- Last intermediate gear of a micro servo; it carries nearly the full output load.
- Runs on a fixed 1.0 mm steel pin, on top of another gear's hub, 2 across. That face is the height datum.
- Housing face 6.7 above; it needs 0.2 of end float.
- Input, at 6.2 centres: a pinion of 9 teeth, module 0.3, 25 degrees, shift 0.6, 3.56 over the tips, from -0.25 to 1.75. Reduction 3.44.
- Output, same centres and side: a wheel of 23 teeth, module 0.4, 25 degrees, 10.12 over the tips, from 2.05 to 6.45. Reduction 3.29.
- Room: 10.5 across up to 2.0; above 2.05, a pocket 4.0 across round the upper teeth.
- 69 N mm at stall, 274 rpm, greased.
- 100,000 a year at low cost.

The upper teeth decide this gear. At stall they carry 69 / 1.27 = 54 N. A reduction of 3.29 from 23 teeth leaves 7, at module 0.4. A shift of 0.45 and full root fillets thicken them at the foot, and the pinion is 4.6 long, so nearly the whole 4.4 face of the output wheel is used. I estimate 58 MPa at the roots against acetal's yield of about 65. That is thin and must be tested, but cut metal would work against the cost.

The input wheel has 31 teeth, 9.98 over the tips and 1.8 thick. A ring groove thins its web to 1.2, so the moulding cools more evenly. The total height of 6.5 leaves the 0.2 of float, and a hub 2 across and 0.1 high takes any rubbing on the housing. The bore is 1.03. The gate scars are sunk in dimples in the underside.

CAD program (CadQuery, mm):

```python
"""Third gear."""

import math
import cadquery as cq

DRAFT = 1
LEAD_IN, INSIDE_R = 0.15, 0.3
GEAR_CENTRES = 6.2
MOTOR_CENTRES = 5.7
DECK_SEAT_DEPTH = 1.7
DECK_T = 0.8
DECK_TOP = DECK_T - DECK_SEAT_DEPTH
THRUST_H = 0.2
TIP_CLEARANCE, FIRST_TIP_CLEARANCE = 0.06, 0.08  # the first wheel's wide fillets need the deeper root
# module, pressure_angle, pinion_teeth, wheel_teeth, shift, pinion_d, wheel_d, centres, face, tip_clearance
STAGES = [
    (0.3, 20, 7, 31, 0.6, 2.94, 9.56, MOTOR_CENTRES, 0.8, FIRST_TIP_CLEARANCE),  # its pinion is hobbed
    (0.25, 25, 10, 40, 0.35, 3.16, 10.16, GEAR_CENTRES, 0.8, TIP_CLEARANCE),
    (0.3, 25, 9, 31, 0.6, 3.56, 9.98, GEAR_CENTRES, 1.8, TIP_CLEARANCE),
    (0.4, 25, 7, 23, 0.45, 3.84, 10.12, GEAR_CENTRES, 4.4, TIP_CLEARANCE),
]
BACKLASH = 0.1  # in modules
GEAR_GAP = 0.25
GEAR_FLOAT = 0.2  # end float of the compound gears, on the pin and on the potentiometer's shaft
RUNNING_PLAY = 0.03
HUB_D, HUB_H = 2, 0.1
WEB_T, WEB_INNER_D, WEB_OUTER_D = 1.2, 4.4, 7
GATES, GATE_R, DIMPLE_D, DIMPLE_DEPTH = 3, 1.6, 1, 0.25  # the scars of the pin gates lie sunk in dimples
FACES = [stage[8] for stage in STAGES]
WHEEL_Z = [DECK_TOP + THRUST_H + sum(FACES[:k]) + k * GEAR_GAP for k in range(5)]  # undersides of the four wheels and the bearing
PIN_D = 1


def polar(radius, degrees):
    return radius * math.cos(math.radians(degrees)), radius * math.sin(math.radians(degrees))


def involute(angle):
    return math.tan(angle) - angle


def fillet_end(root_r, base_r, half_gap):
    """The radius at which a full root fillet runs tangent into the flanks. half_gap is in radians at the base circle, below which a flank is radial."""
    fillet_r = root_r * math.sin(half_gap) / (1 - math.sin(half_gap))
    if fillet_r <= base_r * math.tan(half_gap):
        return fillet_r / math.tan(half_gap)
    for _ in range(20):  # on the involute, the gap widens as the fillet's centre rises
        fillet_r = base_r * (half_gap + involute(math.acos(base_r / (root_r + fillet_r))))
    return math.hypot(base_r, math.sqrt((root_r + fillet_r) ** 2 - base_r ** 2) - fillet_r)


def spur_outline(module, pressure_angle, teeth, shift, tip_r, root_r, backlash, first_tooth):
    """Involute teeth with full root fillets; one tooth points along first_tooth, in degrees."""
    pressure, pitch_r, step = math.radians(pressure_angle), module * teeth / 2, 360 / teeth
    thickness = module * (math.pi / 2 + 2 * shift * math.tan(pressure) - backlash)
    base_r, half_tooth = pitch_r * math.cos(pressure), thickness / (2 * pitch_r) + involute(pressure)
    form_r = fillet_end(root_r, base_r, math.pi / teeth - half_tooth)
    start_r = max(form_r, base_r)
    radii = [start_r + (tip_r - start_r) * (k / 4) ** 1.5 for k in range(5)]
    flank = [(r, math.degrees(half_tooth - involute(math.acos(base_r / r)))) for r in radii]
    foot, tip = flank[0][1], flank[-1][1]
    outline = cq.Workplane("XY").moveTo(*polar(form_r, first_tooth - foot))
    for at in (first_tooth + k * step for k in range(teeth)):
        rising = [polar(r, at - half) for r, half in flank]
        falling = [polar(r, at + half) for r, half in reversed(flank)]
        if base_r > form_r:
            outline = outline.lineTo(*rising[0])
        outline = (
            outline.spline(rising[1:], includeCurrent=True)
            .threePointArc(polar(tip_r, at), polar(tip_r, at + tip))
            .spline(falling[1:], includeCurrent=True)
        )
        if base_r > form_r:
            outline = outline.lineTo(*polar(form_r, at + foot))
        outline = outline.threePointArc(polar(root_r, at + step / 2), polar(form_r, at + step - foot))
    return outline.close()


def pinion_outline(stage, toward):
    module, pressure_angle, teeth, _, shift, tip_d, wheel_d, centres, _, clearance = STAGES[stage]
    return spur_outline(module, pressure_angle, teeth, shift, tip_d / 2, centres - wheel_d / 2 - clearance, 0, toward)


def wheel_outline(stage, toward):
    """The wheel takes the backlash, and the shift that the centre distance leaves; a gap faces its pinion."""
    module, pressure_angle, small, teeth, pinion_shift, pinion_d, tip_d, centres, _, clearance = STAGES[stage]
    pressure = math.radians(pressure_angle)
    working = math.acos(module * (small + teeth) / 2 * math.cos(pressure) / centres)
    shift = (involute(working) - involute(pressure)) * (small + teeth) / (2 * math.tan(pressure)) - pinion_shift
    return spur_outline(module, pressure_angle, teeth, shift, tip_d / 2, centres - pinion_d / 2 - clearance, BACKLASH, toward + 180 / teeth)


def gate_dimples():
    """Three dimples in the underside of a moulded gear."""
    dimple = cq.Solid.makeCone(DIMPLE_D / 2, DIMPLE_D / 2 - DIMPLE_DEPTH / 2, DIMPLE_DEPTH)
    return cq.Workplane("XY").polarArray(GATE_R, 0, 360, GATES).eachpoint(lambda loc: dimple.moved(loc))


def web_groove(face):
    """The drafted ring that thins the wheel to its web, with rounded inside corners."""
    draft = (face - WEB_T) * math.tan(math.radians(5 * DRAFT))
    return (
        cq.Workplane("XZ")
        .polyline([
            (WEB_INNER_D / 2, face),
            (WEB_OUTER_D / 2, face),
            (WEB_OUTER_D / 2 - draft, WEB_T),
            (WEB_INNER_D / 2 + draft, WEB_T),
        ])
        .close()
        .revolve(360, (0, 0, 0), (0, 1, 0))
        .faces("<Z").edges().fillet(INSIDE_R)
    )


stage = 2
height = WHEEL_Z[4] - WHEEL_Z[2] - GEAR_FLOAT
axle_d = PIN_D
wheel_toward = 90

face, bore_r = FACES[stage], (axle_d + RUNNING_PLAY) / 2
wheel = wheel_outline(stage, wheel_toward).extrude(face)
pinion = pinion_outline(stage + 1, 90).extrude(height - face - HUB_H).translate((0, 0, face))
hub = cq.Workplane("XY", origin=(0, 0, height - HUB_H)).circle(HUB_D / 2).extrude(HUB_H)
bore = cq.Workplane("XY").circle(bore_r).extrude(height)
lead_in = cq.Workplane(obj=cq.Solid.makeCone(bore_r + LEAD_IN, bore_r, LEAD_IN))

result = (
    wheel.union(pinion)
    .union(hub)
    .cut(web_groove(face))
    .cut(bore)
    .cut(lead_in)
    .cut(gate_dimples())
)
```
